A motor's magnet ring, 46 mm bore and 13 mm long, must be carried on the sun shaft of a robot's joint drive and pass 3.5 N m at up to 2,050 rpm. Measured back from the planet wheels' rear faces, the magnets lie from 2 to 15 mm, an encoder ring of 46 x 33 mm starts at 15.5 mm, and the shaft's 15 teeth of module 0.5, cut with a profile shift of 0.2, end at 3.7 mm; a fixed bearing tube, 16.5 mm across, reaches forward to 4.7 mm. The drive is closed and greased, and 600 are wanted a year.

The fixed tube has to reach inside the magnets, so the hub is a cup: a web at the front and a thin rim behind. It is turned from 7075 to keep the rotor's inertia low.

The web is 3 mm thick. It stands 0.7 mm behind the planet wheels and 1 mm ahead of the tube. A splined bore fits the sun's own teeth and is bonded. The torque puts 3.5 / 0.00375 = 930 N on 15 teeth, 3 mm long and about 1 mm high, or some 21 MPa.

The rim is 1.75 mm thick, with a 1 mm shoulder that sets the magnets' position. Their bond covers 1,880 mm² and sees only 0.08 MPa. The rim's rear end takes the encoder ring. Six 8.5 mm holes lighten the web.

The model, in CadQuery:

```python
"""Middle rotor hub, drawn about z with its front up.
z = 0 is the drive's output face; the planet wheels' rear faces, from which the brief measures back, lie at z = -31."""

import math
import cadquery as cq

GAP = 0.5
BOND = 0.05
END_TURNS = 2

bearing, lip = (50, 66, 8), 2
width, needle = 8, (6, 10, 6)
first_module, wheel_width, sun, sun_shift = 0.5, 4, 15, 0.2
stack, rotor, spline = 13, (52, 46), 3

# The drive's levels, from the output face down
race = (-GAP - lip, -GAP - lip - bearing[2])
flange = race[1] - 1
teeth = (flange - GAP, flange - GAP - width)
post = teeth[1] - GAP
plate = post - needle[2]
wheel = (plate - GAP, plate - GAP - wheel_width)
core = (wheel[1] - GAP - END_TURNS, wheel[1] - GAP - END_TURNS - stack)
disc = (wheel[1] - 0.7, wheel[1] - 0.7 - spline)


def polar(radius, angle):
    return radius * math.cos(math.radians(angle)), radius * math.sin(math.radians(angle))


def flanks(module, teeth, shift, tip, root, thicker):
    """The outline of involute teeth at 20 degrees, the first on +x, with the root inside the base circle."""
    pitch = module * teeth / 2
    base, low, high = pitch * math.cos(math.radians(20)), pitch + module * (shift - root), pitch + module * (shift + tip)
    middle = (base + high) / 2

    def involute(r):
        return math.sqrt(max(r / base, 1) ** 2 - 1) - math.acos(min(base / r, 1))

    def half(r):
        return math.degrees((module * (math.pi / 2 + 2 * shift * math.tan(math.radians(20))) + thicker) / (2 * pitch) + involute(pitch) - involute(r))

    step = 360 / teeth
    profile = cq.Workplane("XY", origin=(0, 0, disc[1])).moveTo(*polar(low, -half(low)))
    for k in range(teeth):
        angle = k * step
        profile = (
            profile.lineTo(*polar(base, angle - half(base)))
            .threePointArc(polar(middle, angle - half(middle)), polar(high, angle - half(high)))
            .lineTo(*polar(high, angle + half(high)))
            .threePointArc(polar(middle, angle + half(middle)), polar(base, angle + half(base)))
            .lineTo(*polar(low, angle + half(low)))
        )
        if k < teeth - 1:
            profile = profile.lineTo(*polar(low, angle + step - half(low)))
    return profile.close()


seat_od, edge = rotor[1] - BOND, 0.3

hub = (
    cq.Workplane("XZ")
    .polyline([
        (0, disc[0]),
        (seat_od / 2 + 1, disc[0]),
        (seat_od / 2 + 1, core[0] + GAP),
        (seat_od / 2, core[0] + GAP),
        (seat_od / 2, core[1] + edge),
        (seat_od / 2 - edge, core[1]),
        (seat_od / 2 - 1.75, core[1]),
        (seat_od / 2 - 1.75, disc[1]),
        (0, disc[1]),
    ])
    .close()
    .revolve(360, (0, 0, 0), (0, 1, 0))
)

sun_spline = flanks(first_module, sun, sun_shift, 1.15, 1.1, 0.08).extrude(spline)

holes = (
    cq.Workplane("XY", origin=(0, 0, disc[1]))
    .polarArray(0.6 * rotor[1] / 2, 30, 360, 6)
    .circle((int(0.19 * rotor[1]) + 0.5) / 2)
    .extrude(spline)
)

result = hub.cut(sun_spline).cut(holes)
```
